A drone's 2 kg battery, 136 mm wide, 49 mm high and 203 mm long, slides in from the rear on two of these rails, one turned half round to serve the other side. From the roof plate's top and the craft's centre (x along the slide), the pack's underside is at 5.5 mm, M3 nuts in the plate lie at (±42, 60.5), and an avionics deck rests at 59.5 mm, with 2.9 mm tapping screws at (±42, 71.5). Screw heads 1.7 mm high stand at (±18, 63) and (±83, 63), and a 19 mm grommet 1.5 mm high at (0, 74). Landings at 6 g press 60 N on each rail, and the pack must not lift out; 400 rails are needed a year.

One piece has to support the pack, steer it, hold it down and carry the deck. Hooks and undercuts like these suit nylon powder printing, and PA12 slides well.

The ledge is 5.5 mm high and bears under the pack's edge. A lip beside it leaves 0.4 mm of play. Two posts, 32 mm wide, rise to the deck, and their hooks reach 3.1 mm over the pack with 0.8 mm of air.

Because the rail is used turned round, either end may face the rear. Both ends therefore open like a funnel: over the last 12 mm the ledge falls by 4.5 mm and the lip spreads by 3 mm. The hooks' corners are bevelled as well.

The M3 heads are sunk below the ledge, on 3 mm of nylon. Reliefs 2 mm deep underneath clear the frame's screws and the grommet. The posts are hollowed from outside to save mass, but stay solid in the top 12 mm, where the deck's screws bite.

The part in CadQuery (millimetres):

```python
"""Battery guide. A ledge with two hooked posts: the battery slides on and under them, and the deck stands on them. Ledge, lip and hooks open like a funnel at each end."""

import math

import cadquery as cq

BOTH = (1, -1)
M3_CLEAR = 3.4
ST_PILOT = 2.3
ARM_Z = 283
ARM_ANGLES = (-45, -135, 135, 45)  # front right, rear right, rear left, front left
PLATE = 1.5
FRAME_GAP = 28
ROOF_Z = ARM_Z + FRAME_GAP / 2
BACK_Z = ROOF_Z + PLATE
TUBE_FROM = 100
SOCKET_HOLES, SOCKET_HOLE_X = (3.5, 27.5), 14.2
LEG_POST_X = 18
PACK_WIDE = 136
PACK_Z = 304
PACK_HIGH = 49
PACK_TOP = PACK_Z + PACK_HIGH
GUIDE_LENGTH, GUIDE_RAMP, GUIDE_Y, GUIDE_POST_X, GUIDE_POST, GUIDE_SCREW_Y, GUIDE_SEAT = 208, 12, (55, 75), 42, 32, 60.5, 3
SIDE_PLAY, HOOK_PLAY = 0.4, 0.8
DECK_Z = 358
DECK_SCREW_Y = 71.5


def block(x, y, z):
    """A box between the limits x, y and z."""
    size = [abs(span[1] - span[0]) for span in (x, y, z)]
    return cq.Workplane("XY").box(*size).translate(tuple(sum(span) / 2 for span in (x, y, z)))


def turned(x, y, angle):
    a = math.radians(angle)
    return x * math.cos(a) - y * math.sin(a), x * math.sin(a) + y * math.cos(a)


SOCKET_SCREWS = [turned(TUBE_FROM + z, side * SOCKET_HOLE_X, a) for a in ARM_ANGLES for z in SOCKET_HOLES for side in BOTH]

inner, outer = GUIDE_Y
side, ledge, hook, top = PACK_WIDE / 2 + SIDE_PLAY, PACK_Z - BACK_Z, PACK_TOP + HOOK_PLAY - BACK_Z, DECK_Z - BACK_Z
end, ramp, half = GUIDE_LENGTH / 2, GUIDE_LENGTH / 2 - GUIDE_RAMP, GUIDE_POST / 2
lip = [(-end, side + 3), (-ramp, side), (ramp, side), (end, side + 3)]
back = [(x, y + 2) for x, y in lip[::-1]]

ramps = (
    cq.Workplane("XZ")
    .polyline([(-end, 0), (end, 0), (end, 1), (ramp, ledge), (-ramp, ledge), (-end, 1)])
    .close()
    .extrude(-outer)
)
guide = (
    cq.Workplane("XY")
    .polyline([(-end, inner + 8), (end, inner + 8), *back])
    .close()
    .extrude(ledge)
    .intersect(ramps)
)
guide = guide.union(cq.Workplane("XY").polyline([*lip, *back]).close().extrude(ledge + 4))

for x in (GUIDE_POST_X, -GUIDE_POST_X):
    hook_profile = [
        (x - half + 6, hook),
        (x + half - 6, hook),
        (x + half, hook + 2),
        (x + half, top),
        (x - half, top),
        (x - half, hook + 2),
    ]
    guide = (
        guide.union(block((x - half, x + half), (side, outer), (0, top)))
        .union(block((x - 7, x + 7), (inner, side), (0, ledge)))
        .union(cq.Workplane("XZ", origin=(0, side, 0)).polyline(hook_profile).close().extrude(3.5))
        .cut(block((x - 11, x + 11), (side + 1.2, outer), (ledge + 4, top - 12)))
    )

guide = (
    guide.copyWorkplane(cq.Workplane("XY", origin=(0, 0, ledge)))
    .pushPoints([(way * GUIDE_POST_X, GUIDE_SCREW_Y) for way in BOTH])
    .cboreHole(M3_CLEAR, 6.4, ledge - GUIDE_SEAT, ledge)
    .copyWorkplane(cq.Workplane("XY", origin=(0, 0, top)))
    .pushPoints([(way * GUIDE_POST_X, DECK_SCREW_Y) for way in BOTH])
    .hole(ST_PILOT, 9)
)

guide = guide.union(block((-GUIDE_POST_X + half, GUIDE_POST_X - half), (side, side + 3), (0, ledge + 10)))
guide = guide.cut(block((-LEG_POST_X - 4, LEG_POST_X + 4), (inner, outer), (0, 2)))  # over screw heads and grommet
guide = guide.cut(
    cq.Workplane("XY")
    .pushPoints([(x, y) for x, y in SOCKET_SCREWS if inner < y < outer])
    .circle(7 / 2)
    .extrude(2)
)

result = guide
```
